Two of these a year, one for each side of a small fighting robot. Each is an upright that a top cover can be fixed to later. The cover isn't designed yet and will be drilled to suit.

It fits flat on the inner face of a vertical 5 mm gusset. The datum is the one 9 mm hole there, for an M8 bolt. The gusset's top edge is 30 mm above the hole and ends 5 behind it; from there the front edge slopes down, 91 in 66. A post stands behind, its front face 30 behind the hole; it reaches 73 above it and overlaps the tab's plane by 2 mm, where its corner is rounded to 4 mm. On the left gusset only, a small plate stands out from the inner face below the tab, its top edge 21 below the hole. The tab's top should come about level with the tyres, 80 above the hole. It only carries a light cover, but it will be knocked.

This is a short flat upright on one bolt, so I cut it by laser from 5 mm S235 and tumble the edges. Nothing in the job needs a bend.

It is 40 wide and 101 high, with 1.5 mm corners. The 9 mm hole sits 20 above the lower edge, so 81 mm stands above the bolt and ends about level with the tyres. The lower edge clears the plate on the left gusset by 1 mm, which is just the bolt's play in the two holes. Some 50 mm of its height lies against the gusset at the rear, and 25 at the front edge, where the gusset slopes away. The top is left plain, since the cover's holes don't exist yet.

The hole is 7 mm ahead of the tab's middle. That puts the rear edge 27 behind the bolt, 3 mm from the post's front face and 3.5 from the rounded corner that it would meet. One bolt alone would let a knock swing the tab; here the post stops it after about 3° backwards. Forwards, its lower corner meets the post only after about 13°, so there it relies on the bolt's grip.

The model, in FreeCAD:

```python
"""Cover tab, drawn flat: x points forward and y up from the middle of its lower edge, so the bolt hole lies at (7, 20).

TAB_Y, TAB_Z, TAB_BOLT_Y and TAB_BOLT_Z are places in the robot; only their differences shape the tab.
"""

import FreeCAD as App
import Part
from FreeCAD import Vector

CLEAR = {3: 3.4, 4: 4.5, 5: 5.5, 6: 6.6, 8: 9, 10: 11}
PLATE_T = 5
TAB_W, TAB_L, TAB_R, TAB_Y, TAB_Z = 40, 101, 1.5, -32, 176
TAB_BOLT_Y, TAB_BOLT_Z = -25, 196

tab = Part.makeBox(TAB_W, TAB_L, PLATE_T, Vector(-TAB_W / 2, 0, 0))
corners = [e for e in tab.Edges if e.BoundBox.ZLength > PLATE_T / 2]
tab = tab.makeFillet(TAB_R, corners)
bolt_hole = Part.makeCylinder(CLEAR[8] / 2, PLATE_T + 2, Vector(TAB_BOLT_Y - TAB_Y, TAB_BOLT_Z - TAB_Z, -1))
tab = tab.cut(bolt_hole)

result = tab
Part.show(result)
```
